A 12 mm air hose and a 7 mm cable enter the sloping hood of a robot gripper through a 60 mm hole in 8 mm steel plate. A split rubber grommet holds them in the hole and stands 4 mm out of the plate, so the collar's bore must leave room for it. They swing about whenever the wrist turns, and need a smooth, firm collar that keeps them off the plate for at least 40 mm outside. Round the hole are four 5.5 mm clearance holes at the corners of a 55 mm square, reached with a key from inside the hood. Every gram on the gripper comes off what the robot can lift. We build 25 grippers a year.

The lines need a full-size passage and a way out without sharp edges. The grommet is 62 mm across where it leaves the plate, so a bore that matches the hood's 60 mm hole pinches it by 1 mm all round. A 64 mm bore clears it by 1 mm instead, and saves about 50 g. To chamfer the bore alone is not enough: that leaves the outer rim square and the thread mouths unbroken, and the lines are dragged across them when the wrist turns far round. So the bore's mouth and the outer rim are rounded to 2 mm at both ends, and the threads are countersunk to 6 mm. The collar stands 50 mm high. Aluminium 6061 keeps it light, and at 25 a year it is milled from a block.

Its outline is a 92 mm circle cut to a 78 mm square. The round corners put metal where the screws are: about 4.4 mm between thread and bore and 4.6 mm outside. The flats remove metal that does no work and give the vice a grip. They run into the circle with a 5 mm radius, so that the rounded rim has no corners for the lines to catch on. Four M5 threads, 11 mm deep, take screws from inside the hood, so no heads stand in the hose's way. The same four threads at the other end let the ring go on either way round.

The model, in FreeCAD:

```python
"""Conduit ring."""

import math
import FreeCAD as App
import Part
from FreeCAD import Vector

SIDES = (-1, 1)
M5 = (5, 0.8, 4.2)
DRILL_POINT = 140
RING_BORE = 64  # clears the grommet, 62 across at the plate
RING_SQUARE = 78
RING_D = 92
RING_H = 50
RING_SCREWS = 55
RING_TAP, RING_DRILL = 11, 14
RING_CORNER, RING_ROUND, RING_SINK = 5, 2, 6  # where flats meet the circle, round the rims, and across the countersinks


def drill_tip(d, point=DRILL_POINT):
    return d / 2 / math.tan(math.radians(point / 2))


def tapping(thread, tapped, depth, sink):
    """A countersunk, tapped hole down from z = 0, with the drill's point."""
    d = thread[2]
    tip = drill_tip(d)
    drill = Part.makeCylinder(d / 2, depth, Vector(0, 0, -depth))
    return drill.multiFuse([
        Part.makeCone(0, d / 2, tip, Vector(0, 0, -depth - tip)),
        Part.makeCylinder(thread[0] / 2, tapped, Vector(0, 0, -tapped)),
        Part.makeCone(0, sink / 2, sink / 2, Vector(0, 0, -sink / 2)),
    ]).removeSplitter()


RING_HOLES = [(a * RING_SCREWS / 2, b * RING_SCREWS / 2) for a in SIDES for b in SIDES]

hole = tapping(M5, RING_TAP, RING_DRILL, RING_SINK)
hole_up = hole.rotated(Vector(0, 0, 0), Vector(1, 0, 0), 180)

square = Part.makeBox(RING_SQUARE, RING_SQUARE, RING_H, Vector(-RING_SQUARE / 2, -RING_SQUARE / 2, 0))
ring = Part.makeCylinder(RING_D / 2, RING_H).common(square)
corners = [e for e in ring.Edges if abs(e.CenterOfMass.z - RING_H / 2) < 0.001]
ring = ring.makeFillet(RING_CORNER, corners)
ring = ring.cut(Part.makeCylinder(RING_BORE / 2, RING_H))
rims = [e for e in ring.Edges if abs(e.CenterOfMass.z - RING_H / 2) > RING_H / 2 - 0.001]
ring = ring.makeFillet(RING_ROUND, rims)  # the lines are dragged across these rims

holes = []
for x, y in RING_HOLES:
    holes.append(hole.translated(Vector(x, y, RING_H)))
    holes.append(hole_up.translated(Vector(x, y, 0)))
ring = ring.cut(holes)

result = ring
Part.show(result)
```
